Two 4 mm air hoses and a thin cable come out of the middle of a robot's tool flange through a 50 mm bore. They must turn out to the −Y side to reach the gripper. Design the piece that holds the gripper off the flange adapter and gives them room. Datum: flange axis Z, adapter face Z 0, mm.

The adapter has four M6 threads at X/Y ±30/±28. The gripper's base has four at ±10/±14 and should sit between Z 90 and 110. Its body is no more than 46 wide in X. Both joints are located by sleeves, 10 across, that enter 3 mm round two opposite screws. The gripper with its block weighs 3.5 kg, centred 180 beyond its base, and is swung hard. Nothing may stand more than 75 from the axis, as the wrist's neck passes there. The lines need tying at the exit. 2,000 a year, in coolant mist.

Square tube laid crosswise does the whole job: two flat walls to bolt to, two walls to carry the load, and open ends for the lines. I saw 106 mm from 100 × 100 × 8 tube in 6063-T6. The gripper then sits at Z 100, and the lines have 84 mm of height to turn in. The corners are √(50² + 53²) = 73 mm from the axis, inside the limit.

The lower wall is bored 50 mm over the adapter's passage. The gripper's screws go in from inside, through the open ends. The adapter's screws sit under the upper wall, so it has four 12 mm holes above them for the driver. Their edges start 24 mm from the centre, just outside the gripper's 23.

Two 10 mm seats on each face take the locating sleeves. Two 5 mm holes near the −Y edge take a cable tie. The piece is tumbled and anodised.

The part in FreeCAD (millimetres):

```python
"""Gripper riser. Z 0 is the middle of the tube, 50 above the adapter's face."""

import FreeCAD as App
import Part
from FreeCAD import Vector

UP, DOWN = Vector(0, 0, 1), Vector(0, 0, -1)


def on(level, points):
    """Points (x, y) on a face that is square to Z."""
    return [Vector(x, y, level) for x, y in points]


def both_sides(half):
    """A hole pattern that is symmetric about v = 0, from its upper half."""
    return [*half, *((u, -v) for u, v in reversed(half) if v)]


CLEARANCE = {3: 3.4, 4: 4.5, 5: 5.5, 6: 6.6, 8: 9, 10: 11, 12: 13.5, 16: 18}
LEAD_IN = 0.5
CENTRING = (10, 6)
PASSAGE = 50
RISER = 100
RISER_WALL = 8
RISER_LONG = 106
RISER_BOLTS = both_sides([(-30, 28), (30, 28)])
GRIPPER_BOLTS = both_sides([(-10, 14), (10, 14)])


def drill(points, axis, d, depth):
    """Cutters for round holes. The axis points out of the face."""
    return [Part.makeCylinder(d / 2, depth + 1, p + axis, -axis) for p in points]


def seat(points, axis, d, depth):
    """An H7 bore with its lead-in, for a bearing, seal or pilot."""
    cutters = []
    for p in points:
        cutters.append(Part.makeCone(d / 2 + LEAD_IN, d / 2, LEAD_IN, p, -axis))
        cutters.append(Part.makeCylinder(d / 2, depth - LEAD_IN, p - axis * LEAD_IN, -axis))
    return cutters


def screw_holes(points, axis, m, depth):
    return drill(points, axis, CLEARANCE[m], depth + 0.5)


def centring_seats(points, axis):
    """For the sleeves that locate a joint round its screws."""
    return seat(points, axis, CENTRING[0], CENTRING[1] / 2 + 0.1)


CENTRE = [(0, 0)]

half = RISER / 2
inner = RISER - 2 * RISER_WALL
riser = Part.makeBox(RISER, RISER_LONG, RISER, Vector(-half, -RISER_LONG / 2, -half))
riser = riser.cut(Part.makeBox(inner, RISER_LONG + 2, inner, Vector(-inner / 2, -RISER_LONG / 2 - 1, -inner / 2)))

for cutters in (
    drill(on(-half, CENTRE), DOWN, PASSAGE, RISER_WALL + 0.5),
    screw_holes(on(-half, RISER_BOLTS), DOWN, 6, RISER_WALL),
    screw_holes(on(half, GRIPPER_BOLTS), UP, 6, RISER_WALL),
    centring_seats(on(-half, RISER_BOLTS[::2]), DOWN),
    centring_seats(on(half, GRIPPER_BOLTS[::2]), UP),
    drill(on(half, RISER_BOLTS), UP, 12, RISER_WALL + 1),  # for the driver
    drill(on(half, [(-7, -44), (7, -44)]), UP, 5, RISER_WALL + 1),  # for a cable tie
):
    riser = riser.cut(cutters)

result = riser.removeSplitter()
Part.show(result)
```
